Between a gripper's foam face and its vacuum chamber sits this plate, which shares the suction among ten cells so that an uncovered one leaks no more than about 2 l/min. Heights are from the foam's free face: the foam, 56 x 116 x 10 mm with R3 corners, is glued on at z = 10 and has 14.5 mm holes at x = ±10, y = 0, ±20 and ±40, each with a 15.8 x 0.5 mm fleece disc against cardboard dust, and six 7.2 mm holes that let the plate's screws out. Above, the 60 x 120 mm body has a pocket of 56 x 116 mm from z = 11.5 to 14.5, M3 threads at (±22, ±10) and (0, ±52), and a chamber of 31 x 86 mm with 47 x 14 mm arms at y = ±24, sealed by a 2 x 2 mm sponge ring; the load is 98 N, and 300 plates are needed a year.

The leak limit sets the holes. At 0.5 mm one passes 0.196 mm² x 11.8 l/min per mm² x 0.82 = 1.9 l/min. A 3 mm mouth from above leaves only about 1 mm for the fine drill.

I mill the plate from ABS, which takes the foam's adhesive, in two set-ups. A 2.5 mm deep recess holds the foam against sideways push. Each fleece disc lies in a 16 mm seat over an 11 mm dish, so 95 mm² of it filter for one hole. Between seats 4 mm of bare plate remain for the glue, which keeps neighbouring cells apart.

The spigot has 0.1 mm of play a side in the body's pocket and bears on its ceiling, while the outer seam stays 0.1 mm open. A groove 1.4 mm deep therefore squeezes the 2 mm sponge by 30 percent. Groove and screws are symmetrical, so the plate fits either way round. The screw holes are countersunk, so that no head stands out toward the foam.

The model, in CadQuery:

```python
"""Suction plate."""

from math import radians, tan
import cadquery as cq

WIDTH, LENGTH, CORNER = 60, 120, 5
RIM = 7.5
SEAM = 11.5
PORT_X = 21.5
GAUGE = (PORT_X, 24)
M3_CLEAR = 3.4
M3_CSINK = 6.9
LEAD_IN = 0.3
DRILL_POINT = tan(radians(31))  # length of a 118 degree point for each mm of radius
FOAM_W, FOAM_L, FOAM_R = 56, 116, 3
FOAM_T = 10  # 2.5 of it lies in the plate's recess
CELL_PITCH = 20
CELL_ROWS = 5
CELLS = [(x * CELL_PITCH / 2, (k - CELL_ROWS // 2) * CELL_PITCH) for x in (-1, 1) for k in range(CELL_ROWS)]
RESTRICTOR_D, RESTRICTOR_MOUTH = 0.5, (3, 1.2)  # the mouth's diameter and depth
MAT_SEAT_D = 16
MAT_T = 0.5
MAT_DISH = (11, 1)  # it spans a dish, so that 95 mm2 of it filter for one hole
MAT_TOP = FOAM_T + MAT_T
SLIP = 0.1  # play a side of the foam and of the plate's spigot, and at the seam
CEILING = 14.5  # where the plate's spigot meets the body
SCREW_X, SCREW_Y, SCREW_END = 22, CELL_PITCH / 2, 52  # 4.8 of foam seals each from the nearest cells
PLATE_SCREWS = [(-SCREW_X, -SCREW_Y), (-SCREW_X, SCREW_Y), (0, SCREW_END), (SCREW_X, SCREW_Y), (SCREW_X, -SCREW_Y), (0, -SCREW_END)]
CHAMBER_W = 31
CHAMBER_L = 86
LOBE_W, LOBE_L = 47, 14  # cross channel to the gauge and the spare port
LOBES = [(0, -GAUGE[1]), (0, GAUGE[1])]  # one at each end, so that the plate and its gasket seal either way round
CHAMBER_R, LOBE_ROOT_R = 3.5, 4
SEAL_LINE = 1.75
SEAL_GROOVE_W, SEAL_GROOVE_DEPTH = 2.5, 1.4


def level(z):
    """Workplane of the plan at height z."""
    return cq.Workplane("XY", origin=(0, 0, z))


def rounded_block(width, length, radius, z, height):
    return level(z).rect(width, length).extrude(height).edges("|Z").fillet(radius)


def foam_block(grow, z, height):
    """The foam's outline, grown all round."""
    return rounded_block(FOAM_W + 2 * grow, FOAM_L + 2 * grow, FOAM_R + grow, z, height)


def chamber_block(grow, z, height):
    """The vacuum chamber with its cross channels, grown all round."""
    radius = CHAMBER_R + grow
    block = rounded_block(CHAMBER_W + 2 * grow, CHAMBER_L + 2 * grow, radius, z, height)
    lobe = rounded_block(LOBE_W + 2 * grow, LOBE_L + 2 * grow, radius, z, height)
    for x, y in LOBES:
        block = block.union(lobe.translate((x, y, 0)))

    def is_root(edge):
        c = edge.Center()
        return abs(c.x) < CHAMBER_W / 2 + grow + 1 and abs(c.y) < GAUGE[1] + LOBE_L / 2 + grow + 1

    return block.edges("|Z").filter(is_root).fillet(LOBE_ROOT_R - grow)


plate = (
    rounded_block(WIDTH, LENGTH, CORNER, RIM, SEAM - SLIP - RIM)
    .union(foam_block(-SLIP, RIM, CEILING - RIM))
    .faces("<Z or >Z")
    .edges()
    .chamfer(LEAD_IN)
    .cut(foam_block(SLIP, RIM, FOAM_T - RIM))
)

# mat seats and dishes
plate = plate.cut(level(FOAM_T).pushPoints(CELLS).circle(MAT_SEAT_D / 2).extrude(MAT_T))
plate = plate.cut(level(MAT_TOP).pushPoints(CELLS).circle(MAT_DISH[0] / 2).extrude(MAT_DISH[1]))

# seal groove
groove_z = CEILING - SEAL_GROOVE_DEPTH
groove = chamber_block(SEAL_LINE + SEAL_GROOVE_W / 2, groove_z, SEAL_GROOVE_DEPTH).cut(
    chamber_block(SEAL_LINE - SEAL_GROOVE_W / 2, groove_z, SEAL_GROOVE_DEPTH)
)
plate = plate.cut(groove)

# restrictors, each with a drilled mouth
mouth_r, hole_r = RESTRICTOR_MOUTH[0] / 2, RESTRICTOR_D / 2
mouth_z = CEILING - RESTRICTOR_MOUTH[1]
restrictor = (
    cq.Workplane("XZ")
    .polyline([
        (0, CEILING),
        (mouth_r, CEILING),
        (mouth_r, mouth_z),
        (hole_r, mouth_z - (mouth_r - hole_r) * DRILL_POINT),
        (hole_r, MAT_TOP),
        (0, MAT_TOP),
    ])
    .close()
    .revolve(360, (0, 0), (0, 1))
)
plate = plate.cut(cq.Workplane("XY").pushPoints(CELLS).eachpoint(lambda loc: restrictor.val().moved(loc)))

# screw holes, countersunk from below
result = (
    plate.copyWorkplane(level(FOAM_T).workplane(invert=True))
    .pushPoints(PLATE_SCREWS)
    .cskHole(M3_CLEAR, M3_CSINK, 90)
)
```
